This piece holds a power supply in its bay until a thumb pushes it left, with 20 N at most. It must stay shut while a mains plug is in. In mm, x from the case's left face, y back from the front panel, z up:
- Right wall: x 67.2 to 68; two 4 mm rivets at y 53 and 63, z 29.6; notch for the catch at y 5.5-14.5, above z 36.
- Cover's underside: z 38.2.
- Front panel, y 0-0.8: opening above z 36, from x 53.1 to the right wall; its left end limits the travel.
- Bay: holding edge at y 5.5. Hold at least 1.5 beyond x 68.5, draw fully inside x 68 when released, and let the bay wall push the catch in on insertion.
- Plug: x 45.4-65.4, z 1-30, in front of the panel.
- Inlet's body: x 45.5-65.3, z 1.8-29.2, behind the panel to y 17.
- Thumb cap: 9 x 12.6 x 6, centred x 58.5, y -24, z 33.5, fixed to this piece.

Warm, dry air. 300,000 a year.

One strip of half-hard stainless 304, 1 mm thick, is spring, catch and lever together. It comes from a progressive die and is tumbled to take off burrs.

A leaf 10 wide is riveted to the wall and stepped 1 mm clear of it, so it can flex. Left free it stands 1° further out, which presses the blade's heel on the wall. The catch stands 2 out, with a ramp behind and a square face at y 6.

The panel stops the blade after 56.3 - 53.1 = 3.2 mm. The leaf bends between y 23 and the first rivet's edge at y 50, so the blade turns as if hinged at about y 37, by some 5°. The cap then has moved 3.2 x 61 / 37 = 5.3 mm, and the catch lies about 0.6 inside the wall's face. Force is an estimated 10 N. At the first rivet hole, 10 x 77 / (5.9 / 6) = 780 MPa is about yield (760). The rivet's clamping should relieve it, but it needs a life test.

In front, the blade steps down 3.4 to the cap's tongue. A finger hangs to z 24.8, 0.1 beside the plug, and blocks the swing. Very slim plugs can miss it.

The part in CadQuery (millimetres):

```python
"""Latch. A leaf riveted inside the right wall carries a flat blade with the catch, a step, the cord finger and the cap's tongue.
Drawn as fitted: left free, the leaf stands 1 degree further out."""

from math import radians, tan
import cadquery as cq

WIDTH = 68
T, R = 0.8, 0.8  # sheet and inside bend radius
RIVET_HOLE = 4.1
LATCH_T, LATCH_R, LATCH_TOP = 1, 1, 37.4
LATCH_X = (56.3, 66)
STEP_Y, STEP, STEP_ANGLE = -2.1, 3.4, 75
STEP_RUN = STEP / tan(radians(STEP_ANGLE))
TONGUE_Z = LATCH_TOP - LATCH_T / 2 - STEP
CATCH_Y, CATCH_OUT = (6, 14), 2
FINGER_X, FINGER_Y, FINGER_Z = 66.5, (-17.3, -10.7), 24.8  # passes a C13 plug whose body is 20 x 29 at most
LEAF_Y, LEAF_W, LEAF_Z, LEAF_RIVET_YS = (17.7, 23, 68), 10, 29.6, (53, 63)
JOGGLE_Y = (43, 47)
JOGGLE = 1
CAP_X = (54, 63)
CAP_Y = (-30.3, -17.7)


def front(y):
    """Workplane with x and z, facing forward (-y)."""
    return cq.Workplane("XZ", origin=(0, y, 0))


def folded(plane, middle_line, depth, t=T, r=R):
    """Sheet of thickness t, bent along a line through its middle."""
    points = [cq.Vector(x, y, 0) for x, y in middle_line]
    normals = [cq.Vector(a.y - b.y, b.x - a.x, 0).normalized() for a, b in zip(points, points[1:])]
    mitres = [(m + n) * (t / 2 / (1 + m.dot(n))) for m, n in zip(normals[:1] + normals, normals + normals[-1:])]
    left = [(p + m).toTuple() for p, m in zip(points, mitres)]
    right = [(p - m).toTuple() for p, m in zip(points, mitres)]
    profile = cq.Sketch().polygon([*right, *reversed(left), right[0]])
    for i in range(1, len(points) - 1):
        turns_left = normals[i - 1].cross(normals[i]).z > 0
        inside, outside = (left[i], right[i]) if turns_left else (right[i], left[i])
        for corner, radius in ((inside, r), (outside, r + t)):
            profile = profile.reset().vertices(cq.selectors.NearestToPointSelector(corner)).fillet(radius)
    return plane.placeSketch(profile.reset()).extrude(depth)


t, (x0, x1), wall = LATCH_T, LATCH_X, WIDTH - T
leaf_x, upper = wall - JOGGLE - t / 2, LATCH_TOP - t / 2
leaf_root, finger_root, relief = leaf_x - t / 2 - LATCH_R - t / 2, FINGER_X - t - LATCH_R - t / 2, 1.5
step_end, tongue = STEP_Y - 2.4, (CAP_X[0] + 1.6, CAP_X[1] - 1.8)

# blade; its heel, behind the ramp, rests on the wall
leaf_corner = cq.Vector(leaf_root, LEAF_Y[1], upper)
blade = (
    cq.Workplane("XY", origin=(0, 0, LATCH_TOP - t))
    .polyline([(x0, 1), (x1, 1), (x1, CATCH_Y[0]), (WIDTH + CATCH_OUT, CATCH_Y[0]), (WIDTH + CATCH_OUT, CATCH_Y[0] + 1.2), (wall, CATCH_Y[1]),
               (wall, LEAF_Y[0] - relief), (leaf_root, LEAF_Y[0] - relief), (leaf_root, LEAF_Y[1]), (x0, LEAF_Y[1])])
    .close()
    .extrude(t)
    .edges("|Z")
    .filter(lambda e: e.Center().y > 1.1 and (e.Center() - leaf_corner).Length > 0.1)
    .fillet(0.5)
)
step = folded(cq.Workplane("YZ", origin=(x0, 0, 0)),
              [(1, upper), (STEP_Y + STEP_RUN / 2, upper), (STEP_Y - STEP_RUN / 2, TONGUE_Z), (step_end, TONGUE_Z)], x1 - x0, t, LATCH_R)

# lower plate and tongue; the cap is keyed through the hole
finger_corner = cq.Vector(finger_root, FINGER_Y[0], TONGUE_Z)
plate = (
    cq.Workplane("XY", origin=(0, 0, TONGUE_Z - t / 2))
    .polyline([(x0, step_end), (x0, FINGER_Y[1] + 2), (tongue[0], FINGER_Y[1]), (tongue[0], CAP_Y[0] + 2), (tongue[1], CAP_Y[0] + 2), (tongue[1], FINGER_Y[0]),
               (finger_root, FINGER_Y[0]), (finger_root, FINGER_Y[1] + 2), (x1, step_end - 1.5), (x1, step_end)])
    .close()
    .extrude(t)
    .edges("|Z")
    .filter(lambda e: e.Center().y < step_end - 1 and (e.Center() - finger_corner).Length > 0.1)
    .fillet(0.8)
    .faces(">Z")
    .workplane(origin=(sum(tongue) / 2, sum(CAP_Y) / 2, 0))
    .hole(2 * 1.2)
)

# the finger meets a plug in the inlet, so the latch stays shut while a cord is in
finger = (
    folded(front(FINGER_Y[1]), [(finger_root, TONGUE_Z), (FINGER_X - t / 2, TONGUE_Z), (FINGER_X - t / 2, FINGER_Z)],
           FINGER_Y[1] - FINGER_Y[0], t, LATCH_R)
    .edges("|X and <Z")
    .fillet(2.5)
)

# leaf, joggled out to the wall at its rivets
leaf_bend = folded(front(LEAF_Y[1]), [(leaf_root, upper), (leaf_x, upper), (leaf_x, LEAF_Z + LEAF_W / 2)], LEAF_Y[1] - LEAF_Y[0], t, LATCH_R)
leaf = (
    folded(cq.Workplane("XY", origin=(0, 0, LEAF_Z - LEAF_W / 2)),
           [(leaf_x, LEAF_Y[0]), (leaf_x, JOGGLE_Y[0]), (wall - t / 2, JOGGLE_Y[1]), (wall - t / 2, LEAF_Y[2])], LEAF_W, t, LATCH_R)
    .edges("|X and >Y")
    .fillet(2)
    .edges("|X and <Y")
    .edges("<Z")
    .fillet(4)
)
rivet_holes = (
    cq.Workplane("YZ", origin=(WIDTH, 0, LEAF_Z))
    .pushPoints([(y, 0) for y in LEAF_RIVET_YS])
    .circle(RIVET_HOLE / 2)
    .extrude(-(T + t))
)

result = blade.union(step).union(plate).union(finger).union(leaf_bend).union(leaf).cut(rivet_holes)
```
